A robot's left forearm is two parallel plates with a free-swinging paw between them. The inner plate exists; design the outer one. Origin: elbow axis; x rearward, z up.

- Elbow at (0, 0) and heel at (8.82, -9.14): brass sleeves 6 mm long, 2.95 mm outside and 1.8 mm inside, keep the plates apart. M1.6 × 10 screws enter from the outer side and thread into the inner plate, 2 mm thick.
- Wrist at (-21.3, -9.8): a 2 mm dowel, 10 mm long, starts flush with the inner plate's far face. This plate must hold its other end firmly.
- The elbow's 0.5 N motor pushes the heel through a link. The paw lifts 10 g, 12 mm ahead of the wrist.
- The outside should be smooth, since it brushes against animals.
- Five are made a year.

The forces are tiny, so the holes and the smooth outside decide the shape. The 10 mm dowel spans the inner plate's 2 mm and the 6 mm gap, and leaves 2 mm. A 2 mm plate therefore takes its full end and finishes flush. The screws also come out flush on both sides, at 2 + 6 + 2 = 10 mm.

I laser cut the plate from 6061-T6 aluminium. The outline is a rounded triangle drawn round the wrist, the heel and a point just behind and above the elbow. It leaves about 1.4 mm of metal round the dowel and outside the elbow's countersink, and 1.6 mm at the heel.

Elbow and heel holes are countersunk from the outer face, so no screw head catches fur. Laser cutting leaves the rim square, and sharp enough to scratch an animal. Before the plate is fitted, both edges are therefore deburred and the outer one is filed to a radius of 0.5 mm all round. On the outer face that still leaves about 0.9 mm of flat metal beside the dowel and the elbow's countersink, and 1.1 mm at the heel. The wrist hole is reamed in a jig to 1.98 mm and grips the dowel, while the paw turns on it.

The part in build123d (millimetres):

```python
"""Left forearm plate."""

import math
from build123d import *

CLEAR = {1.6: 1.8, 2: 2.2}
SINK = {1.6: 3.2, 2: 4.5}
PRESS = 0.02
CRANK_R = 12.7
CRANK_ANGLE = -46
FOREARM_T = 2
RIM_R = 0.5  # of the outer edge, which brushes against animals; the inner edge is only deburred
PAW_PIN_D = 2
HEEL = (CRANK_R * math.cos(math.radians(CRANK_ANGLE)), CRANK_R * math.sin(math.radians(CRANK_ANGLE)))
WRIST = (-21.3, -9.8)
PAW_STOP_R = 3.6
PAW_STOP_ANGLE = 8
PAW_STOP = (WRIST[0] + PAW_STOP_R * math.cos(math.radians(PAW_STOP_ANGLE)), WRIST[1] + PAW_STOP_R * math.sin(math.radians(PAW_STOP_ANGLE)))
Y = Vector(0, 1, 0)
BELOW = (Align.CENTER, Align.CENTER, Align.MAX)
CUT = Mode.SUBTRACT


def flank(y):
    """Sketch plane (x, z) at this y; extrudes toward the robot's left, -y."""
    return Plane.XZ.offset(-y)


def facing(point, out, x_dir=None):
    return Location(Plane(origin=point, x_dir=x_dir, z_dir=out))


def wrap(*discs):
    """The outline drawn anticlockwise round discs (u, v, radius); a negative radius is a hollow."""
    tangents = []
    for a, b in zip(discs, discs[1:] + discs[:1]):
        way = Vector(b[:2]) - Vector(a[:2])
        out = way.normalized().rotate(Axis.Z, -math.degrees(math.acos((a[2] - b[2]) / way.length)))
        tangents.append((Vector(a[:2]) + out * a[2], Vector(b[:2]) + out * b[2]))
    with BuildSketch() as sketch:
        with BuildLine():
            for (start, end), (onward, _) in zip(tangents, tangents[1:] + tangents[:1]):
                Line(start, end)
                TangentArc(end, onward, tangent=end - start)
        make_face()
    return sketch.sketch


def drill(spots, out, d, depth):
    with Locations(*[facing(spot, out) for spot in spots]):
        Cylinder(d / 2, depth, align=BELOW, mode=CUT)


def countersink(spots, out, d, depth, mouth):
    with Locations(*[facing(spot, out) for spot in spots]):
        Cone(d / 2, mouth / 2, (mouth - d) / 2, align=BELOW, mode=CUT)
    drill(spots, out, d, depth)


def sunk(spots, out, d, depth):
    """Clearance holes for countersunk screws."""
    countersink(spots, out, CLEAR[d], depth, SINK[d])


outer = -1

half = FOREARM_T / 2
with BuildPart() as plate:
    extrude(flank(0) * wrap((*WRIST, 2.4), (*HEEL, 3.2), (3, 2.3, 2.3)), half, both=True)
    fillet(plate.faces().sort_by(Axis.Y)[0].edges(), RIM_R)  # before the holes, whose edges stay as they are
    drill([(WRIST[0], half, WRIST[1])], Y, PAW_PIN_D - PRESS, FOREARM_T)
    if outer:
        sunk([(x, outer * half, z) for x, z in ((0, 0), HEEL)], Y * outer, 1.6, FOREARM_T)
    else:
        drill([(x, half, z) for x, z in ((0, 0), HEEL)], Y, 1.6, FOREARM_T)
        drill([(PAW_STOP[0], half, PAW_STOP[1])], Y, PAW_PIN_D - PRESS, FOREARM_T)

result = plate.part
```
